Five of these fittings carry air through the front wall of a pump unit, one for each digit of a therapy glove. Datum: the wall's outer seat, on the port's axis.
- The wall is about 2.4 mm thick, with an 8.2 mm hole. A notch 2.5 mm across is centred 4.3 mm from the axis.
- The seat is 14.6 mm across outside and 15.6 mm inside; ports stand 17 mm apart.
- A thin M8 nut, 4 mm high and 13 mm across flats, holds the port from inside, where no second spanner fits.
- Tube of 6 x 4 mm is pushed on at both ends, outside by hand.
- Air from -65 to 150 kPa; a 0.6 mm jet upstream already limits the flow.
- 15,000 a year.

With a spanner on the inside only, the port has to stop itself from turning. A round key under the flange, 2.3 mm across and 2.2 mm long, drops into the notch and ends within the wall.

The flange is 14 mm across, which covers hole and notch and leaves 3 mm to the next port. The M8 thread runs 9 mm, enough for the wall and the nut. Each end has a barb 8 mm long with a 5.1 mm ridge, which stretches the 4 mm tube by about a quarter.

I injection mould it in acetal, which is stiff enough for thread and ridge. Two core pins meet at the flange, so the bore tapers from 2.9 mm at the mouths to 2.6 mm. That is still some nineteen times the jet's area, and costs no flow that matters.

The part in CadQuery (millimetres):

```python
"""Air port. Bulkhead nipple, M8; z = 0 lies on the wall's outer seat, with z outward."""

import cadquery as cq

PORT_FLANGE, PORT_THREAD = (14, 3.5), 9
PORT_KEY = (2.3, 2.2)
PORT_KEY_Y = -4.3
TUBE_BORE = 4
NIPPLE_D = 4.5
NIPPLE_RIDGE = 5.1
NIPPLE_BORE = 2.7
NIPPLE_L = 8
ROOT_R = 0.5
FLANGE_R = 3

d, high = PORT_FLANGE
bottom, top = -PORT_THREAD - NIPPLE_L, high + NIPPLE_L

body = (
    cq.Workplane("XZ")
    # inner barb for 6 x 4 tube, from its tip to its root
    .moveTo(TUBE_BORE / 2, bottom)
    .lineTo(NIPPLE_RIDGE / 2, bottom + 3.5)
    .lineTo(NIPPLE_D / 2, bottom + 3.5)
    .lineTo(NIPPLE_D / 2, -PORT_THREAD - ROOT_R)
    .tangentArcPoint((ROOT_R, ROOT_R))
    # thread and flange
    .lineTo(3.3, -PORT_THREAD)
    .lineTo(4, 0.7 - PORT_THREAD)
    .lineTo(4, 0)
    .lineTo(d / 2, 0)
    .lineTo(d / 2, high - FLANGE_R)
    .tangentArcPoint((-FLANGE_R, FLANGE_R))
    # outer barb, from its root to its tip
    .lineTo(NIPPLE_D / 2 + ROOT_R, high)
    .tangentArcPoint((-ROOT_R, ROOT_R))
    .lineTo(NIPPLE_D / 2, top - 3.5)
    .lineTo(NIPPLE_RIDGE / 2, top - 3.5)
    .lineTo(TUBE_BORE / 2, top)
    # bore, narrowest at the seat
    .lineTo(NIPPLE_BORE / 2 + 0.1, top)
    .lineTo(NIPPLE_BORE / 2 - 0.05, 0)
    .lineTo(NIPPLE_BORE / 2 + 0.1, bottom)
    .close()
    .revolve(360, (0, 0, 0), (0, 1, 0))
)

key = cq.Workplane("XY").center(0, PORT_KEY_Y).circle(PORT_KEY[0] / 2).extrude(-PORT_KEY[1])

result = body.union(key)
```
